One wall is needed between the bay of a sliding power module and the switchgear at its left, in a UPS cabinet. 2,000 a year, indoor air.

Datum: floor, centreline (right positive), front of the frame.
- The module's left side runs at x = 15, from z = 743 to 1177, back to y = 550.
- Deck: top at z = 743. Cabinet top: underside at 1297.5.
- The bay's roof and a cable chute fix to the wall's right face, at z = 1179 to 1205 back to y = 689, and at z = 1266 to 1296 back to y = 72.
- Gear plate and terminal bracket fix to its left face, at y = 66 to 90 and from y = 540 back. Each may be pushed with 100 N.
- The switch panel's M4 screws come at x = 5, z = 877, 1112 and 1237. A 1 mm plate lies under the upper two.
- Power leads cross behind y = 590, below the roof. A 30 mm grommet sits at y = 460, z = 1262.

The wall guides the module and carries parts on both faces, so it has to be flat, with nothing standing out into the bay. I use 1.5 mm galvanised steel, punched and folded. Its right face is at x = 14, which leaves the module 1 mm.

A 22 mm foot turns left onto the deck, away from the module, and takes three rivets. Below the roof the wall ends at y = 560, so the power leads pass behind it. Above z = 1166 it runs on to y = 689 to back the roof's flange.

Gear plate and terminal bracket hang on five self-clinching M4 studs. They fit without access from the bay side.

Two short front flanges hold tapped collars for the switch panel. The upper one is set back 1 mm for the plate that lies on it, so the panel stays flat.

The model, in CadQuery:

```python
"""Partition."""

import cadquery as cq

HEIGHT = 1300
SKIN = 1
T = 1.5
LEG = 50
DECK = 743
ROOF = 1179
TOP = HEIGHT - SKIN
BAY_LEFT = 14
GEAR_Y, BYPASS_FAN_Y, WALL_BACK = 66, 692, 560
FUSE_Z = 1065
CHUTE = (96, 75, 1266)
PORT_FLANGE = (1090, 1260)


def grid(first, second):
    return [(a, b) for a in first for b in second]


GROMMETS = [(460, 1262)]
BAY_RIVETS = grid((30, 330, 670), [ROOF + 14]) + grid((20, 55), [CHUTE[2] + 13])
DECK_RIVETS = grid([1], (110, 320, 530))
WALL_STUDS = grid([GEAR_Y + 13], (790, 990)) + grid([WALL_BACK - 10], (770, 880, FUSE_Z))


def fold(plane, length, x, y, end):
    """Sheet bent up at the bay's left side, from (x, y) to the given end; the inside radius is T."""
    return (
        plane.moveTo(x, y)
        .lineTo(BAY_LEFT - 2 * T, y)
        .tangentArcPoint((BAY_LEFT, y + 2 * T), relative=False)
        .lineTo(BAY_LEFT, end)
        .lineTo(BAY_LEFT - T, end)
        .lineTo(BAY_LEFT - T, y + 2 * T)
        .tangentArcPoint((BAY_LEFT - 2 * T, y + T), relative=False)
        .lineTo(x, y + T)
        .close()
        .extrude(length)
    )


def tap(piece, places, m, y):
    """Tapped collars behind a flange whose front is at y."""
    height = min(3, 0.2 * m + 0.4 * T)
    collars = cq.Workplane("XZ", origin=(0, y + T, 0)).pushPoints(places).circle((m + T) / 2).extrude(-height)
    holes = cq.Workplane("XZ", origin=(0, y, 0)).pushPoints(places).circle(m / 2).extrude(-(T + height))
    return piece.union(collars).cut(holes)


def drill(piece, places, d):
    """Holes through the upright sheet; each place gives y and z."""
    holes = cq.Workplane("YZ", origin=(BAY_LEFT - 2 * T, 0, 0)).pushPoints(places).circle(d / 2).extrude(3 * T)
    return piece.cut(holes)


partition = fold(cq.Workplane("XZ", origin=(0, WALL_BACK, 0)), WALL_BACK - 4, -8, DECK, TOP - 9)
partition = partition.union(
    cq.Workplane("XY", origin=(BAY_LEFT - T, WALL_BACK, ROOF - 13))
    .box(T, BYPASS_FAN_Y - 3 - WALL_BACK, TOP - 9 - (ROOF - 13), centered=False)
)

# the port plate lies on the upper flange
for (low, high), y, screws in (
    (PORT_FLANGE, SKIN, grid([5], (1112, 1237))),
    ((855, 900), 0, [(5, 877)]),
):
    partition = partition.union(fold(cq.Workplane("XY", origin=(0, 0, low)), high - low, -3, y, LEG))
    partition = tap(partition, screws, 4, y)

partition = drill(partition, BAY_RIVETS, 4.2)
partition = partition.cut(
    cq.Workplane("XY", origin=(0, 0, DECK - T)).pushPoints(DECK_RIVETS).circle(4.2 / 2).extrude(3 * T)
)
partition = drill(partition, WALL_STUDS, 4)
partition = drill(partition, GROMMETS, 30)

result = partition
```
